- Holds the rod end of a gas spring inside a robot's brush lance.
- The spring's eye is 10 mm wide with an 8.1 mm bore, and sits in the middle.
- On each side is a 2 mm sheet wall with a 5.5 mm hole. The inner faces of the walls are 94 mm apart. Loose spacers keep the eye central.
- The spring pushes with 800 N all the time, and the eye rocks whenever a cow kicks the lance down by 30°.
- Nothing may stick out far beyond the walls, as the lance passes between a cow's legs.
- Wash fluid and manure, no lubrication.
- One per robot, 100 a year.

With 800 N in the middle of a 94 mm span, this pin is a beam. Taken as simply supported, it sees 400 N × 44.5 mm = 17.8 N m. An 8 mm round has a section modulus of 50 mm³, so the stress is about 354 MPa. Annealed 316 would bend at that. Hardened 420 stainless holds it, and it also wears better under the rocking eye.

The eye sets the diameter, and the walls set the length at 94 mm, so the pin also spaces the sheets apart. Each end is tapped M5, 14 mm deep, and a low-headed screw through the wall holds it. The thread leaves a 1.5 mm wall, but near the ends the moment is small: at the thread's bottom the stress is about 130 MPa.

It is plain turned bar with chamfered ends.

CAD program (build123d, mm):

```python
"""Strut pin."""

import math
from build123d import *

MIDDLE = [(0, 0)]
SHEET_T = 2
LANCE_HALF = 49
STRUT_PIN_D = 8


def plane(axis, level=0):
    return {"x": Plane.YZ.offset(level), "y": Plane.XZ.offset(-level), "z": Plane.XY.offset(level)}[axis]


def on(way, level=0, spot=(0, 0)):
    """The place of a piece whose own z points that way ("+x" ... "-z")."""
    flat = plane(way[1], level)
    normal = Vector(*(float(way[0] + "1") * (way[1] == a) for a in "xyz"))
    return Location(Plane(flat.from_local_coords(spot), x_dir=flat.x_dir, z_dir=normal))


def bosses(axis, spots, d, a, b, mode=Mode.ADD):
    with Locations(plane(axis, (a + b) / 2)), Locations(*spots):
        Cylinder(d / 2, abs(b - a), mode=mode)


def holes(axis, spots, d, a, b):
    bosses(axis, spots, d, a, b, Mode.SUBTRACT)


def outline(corners, r=0, lift=lambda u, v: (u, v, 0)):
    """A face from corners (u, v) or (u, v, radius)."""
    corners = [c for c, before in zip(corners, [corners[-1], *corners]) if c[:2] != before[:2]]
    points, legs = [Vector(lift(*c[:2])) for c in corners], []
    for k, (p, c) in enumerate(zip(points, corners)):
        radius = c[2] if len(c) > 2 else r
        a, b = (points[k - 1] - p).normalized(), (points[(k + 1) % len(points)] - p).normalized()
        half = math.radians(a.get_angle(b)) / 2
        legs.append((p + a * radius / math.tan(half), p + (a + b).normalized() * radius * (1 / math.sin(half) - 1), p + b * radius / math.tan(half)) if radius else (p,))
    edges = []
    for leg, following in zip(legs, legs[1:] + legs[:1]):
        if len(leg) > 1:
            edges.append(Edge.make_three_point_arc(*leg))
        edges.append(Edge.make_line(leg[-1], following[0]))
    return Face(Wire(edges))


def turned(profile, axis="z", at=(0, 0), mode=Mode.ADD):
    """Revolves corners (radius, level) or (radius, level, rounding)."""
    place = on("+" + axis, 0, at)
    revolve(place * outline(profile, lift=lambda r, h: (r, 0, h)), Axis(place.position, Plane(place).z_dir), mode=mode)


def steps(outside, inside=None, edge=0.5):
    """The profile of a turned piece from runs (diameter, from, to), in rising order, with its ends chamfered."""
    def side(runs, way):
        points = [(d / 2, z) for d, a, b in runs for z in (a, b)]
        (r0, z0), (r1, z1) = points[0], points[-1]
        return [(r0 - way * edge, z0), (r0, z0 + edge), *points[1:-1], (r1, z1 - edge), (r1 - way * edge, z1)]
    return side(outside, 1) + (side(inside, -1)[::-1] if inside else [(0, outside[-1][2]), (0, outside[0][1])])


INNER_HALF = LANCE_HALF - SHEET_T
d = STRUT_PIN_D
half = INNER_HALF
thread = 5
depth = 14

with BuildPart() as pin:
    turned(steps([(d, -half, half)]))
    for way in (-1, 1):
        holes("z", MIDDLE, thread, way * (half - depth), way * half)

result = pin.part
```
